- Props the sloping upper chord of a welded aluminium gripper frame against the beam below it. There is one on each side, so 800 a year.
- Beam: 40 mm wide, level on top; this is the datum.
- Chord: 30 mm wide. Its underside is 67.4 mm above the beam at the post's middle and falls 5.6° towards the rear.
- A diagonal brace, 30 mm high, is welded to the post's inner side between 15 and 45 mm above the beam. It comes in 60° off square, so its cut end is 60 mm long, with its middle on the post's.
- Load: about 450 N along the post, from the loaded fork behind it, and more in a hard stop.
- Mass counts, since the robot carries the frame.

At 450 N the load is tiny: a 30 x 30 x 2 mm square tube sees about 2 MPa. Welding decides the section. At 30 mm the post matches the chord's width and stands 5 mm inside the beam's sides, where a fillet can run. Its flat inner side takes only the middle of the brace's cut end, which stands 15 mm past the post at front and rear and stays open there. So only the brace's top and bottom walls are welded to the post, along some 24 mm each. On 2 mm walls that is 96 mm², and each kilonewton in the brace puts about 10 MPa on it.

The piece is a sawn length of 6061-T6 tube, with no other work on it. The lower end is square. The upper one is cut at 5.6°, so it lies flat under the chord. Along the post's two outer and inner sides the chord's 3 mm corners round away from it, and the weld has to fill that groove. Length on the centreline is 67.4 mm. The slanted end means it fits only one way round, which the welder has to watch.

CAD program (OpenSCAD, mm):

```openscad
// Mid post, lying along x: its square end, at x = 0, stands on the beam, and +z looks to the rear.

$fn = 96;

ADAPTER_SEAT_T = 14;
LIGHT = 30;
WALL = 2;
KING_POST_LENGTH = 150;
END_POST_LENGTH = 45;
TRUSS_Y = 1100;
MID_POST_Y = 520;
FRAME_Z = -ADAPTER_SEAT_T;
TRUSS_DROP = KING_POST_LENGTH - END_POST_LENGTH;
CHORD_Z = FRAME_Z + KING_POST_LENGTH - 18;
CHORD_SLOPE = atan2(-TRUSS_DROP, TRUSS_Y - LIGHT);
MID_POST_LENGTH = CHORD_Z - FRAME_Z + (MID_POST_Y - LIGHT / 2) * tan(CHORD_SLOPE) - LIGHT / 2 / cos(CHORD_SLOPE);

module rounded_square(size, r) {
    offset(r = r) square(size - 2 * r, center = true);
}

// A sawn square tube along x, its far end slanted.
module tube(size, wall, length, slant) {
    end = tan(slant) * size;
    intersection() {
        translate([-size, 0, 0])
            rotate([90, 0, 90])
                linear_extrude(length + 2 * size)
                    difference() {
                        rounded_square(size, 1.5 * wall);
                        rounded_square(size - 2 * wall, wall / 2);
                    }
        rotate([90, 0, 0])
            linear_extrude(2 * size, center = true)
                polygon([[0, -size], [length - end, -size], [length + end, size], [0, size]]);
    }
}

tube(LIGHT, WALL, MID_POST_LENGTH, CHORD_SLOPE);
```
